When a ball carriage is slid off its rail, something must stop the 2.381 mm balls from dropping out of the block. That is this part's whole job; it carries no working load. One serves each side, so 100,000 a year.

Measured from the rail's mid-plane and foot:
- Ball centres are 6.2 out and 5.5 up. The block's groove opens at 6.25 out, with its edges 1.21 above and below ball height.
- With the rail in place, the part must run free in a slot 0.9 wide at ball height, whose floor is 4 out.
- The block is 32.4 long, with a plastic cap on each end. Round the back of each ball turn the cap offers a curved seat of 3.9 mm radius, centred 8.2 out on the joint face. Toward the rail, a corner of 1.2 mm radius leads from this curve to a flat side 4.75 out, which keeps the part off the balls. A plate closes the seat 4.5 mm from that face.

It must go on after the balls, without tools, in an oily and dusty place.

The seat and the plate leave 4.5 − 3.9 = 0.6 mm, so I take 0.6 mm wire. Centred 4.45 mm out, it has 0.15 mm to the slot's floor and sides, and 0.26 mm to the balls. Off the rail, the opening between wire and groove edge is 1.87 mm, too small for a ball.

It has to spring over the caps and grip them, and it lives among oil and dust, so it is stainless spring steel, bent on a wire former.

The straight run is 35.4 mm. Each end then bends through 34.6° at 1.5 mm radius, two and a half wire diameters, and follows the seat at 4.2 mm centreline radius. The hook carries on 35° past the crown, so it can't slip off the cap sideways, toward the rail. All bends lie in one plane, and both ends are alike, so the wire can't be fitted the wrong way round.

Bent through the 33.6° at which it sits, the wire would only follow its seats and not grip the caps. So each end is bent 1° further, and the program draws the wire free. Once seated, that bows the run toward the balls by up to 35.4 × 0.0175 / 4 = 0.15 mm, which still leaves 0.1 mm to them.

CAD program (CadQuery, mm):

```python
"""Retaining wire, drawn free, before the caps spring its ends open. The run lies along y, and both ends curve toward +x.

The origin is the middle of the run, 4.45 out from the rail's mid-plane and 5.5 up from its foot; +x points outward.
"""

from math import acos, cos, degrees, radians, sin
import cadquery as cq

SLOT_W, SLOT_FLOOR = 0.9, 4  # relief for the retaining wire
TRACK_X = 6.2
TURN_R = 2
TURN_X = TRACK_X + TURN_R
BLOCK_L = 32.4
CAP_T = 4.5
WIRE_D, WIRE_BEND_R, WIRE_HOOK = 0.6, 1.5, 35  # the hook in degrees past the crown
WIRE_PRELOAD = 1  # degrees that each end is bent further than it sits, to grip its cap
WIRE_X = SLOT_FLOOR + SLOT_W / 2
WIRE_SEAT_R = CAP_T - WIRE_D
WIRE_ARC_R = WIRE_SEAT_R + WIRE_D / 2
SEATED_BEND = degrees(acos((TURN_X - WIRE_X - WIRE_BEND_R) / (WIRE_ARC_R - WIRE_BEND_R)))
WIRE_BEND = SEATED_BEND + WIRE_PRELOAD
WIRE_ARC = 90 - SEATED_BEND + WIRE_HOOK
WIRE_RUN = BLOCK_L + 2 * (WIRE_ARC_R - WIRE_BEND_R) * sin(radians(SEATED_BEND))


def arc_point(x, y, radius, angle, side):
    """Point on an arc about (x, side * y), the angle in degrees from -x toward the wire's end."""
    a = radians(angle)
    return (x - radius * cos(a), side * (y + radius * sin(a)))


def bend(angle, side):
    return arc_point(WIRE_BEND_R, WIRE_RUN / 2, WIRE_BEND_R, angle, side)


def hook(angle, side):
    # The preload turns the hook's centre about the bend's, so that the arcs still meet smoothly
    a, apart = radians(WIRE_BEND), WIRE_ARC_R - WIRE_BEND_R
    return arc_point(WIRE_BEND_R + apart * cos(a), WIRE_RUN / 2 - apart * sin(a), WIRE_ARC_R, angle, side)


end = WIRE_BEND + WIRE_ARC
middle = WIRE_BEND + WIRE_ARC / 2

path = (
    cq.Workplane("XY")
    .moveTo(*hook(end, -1))
    .threePointArc(hook(middle, -1), hook(WIRE_BEND, -1))
    .threePointArc(bend(WIRE_BEND / 2, -1), (0, -WIRE_RUN / 2))
    .lineTo(0, WIRE_RUN / 2)
    .threePointArc(bend(WIRE_BEND / 2, 1), bend(WIRE_BEND, 1))
    .threePointArc(hook(middle, 1), hook(end, 1))
    .wire()
)

section = cq.Plane(
    origin=(*hook(end, -1), 0),
    xDir=(0, 0, 1),
    normal=(-sin(radians(end)), cos(radians(end)), 0),
)
result = cq.Workplane(section).circle(WIRE_D / 2).sweep(path)
```
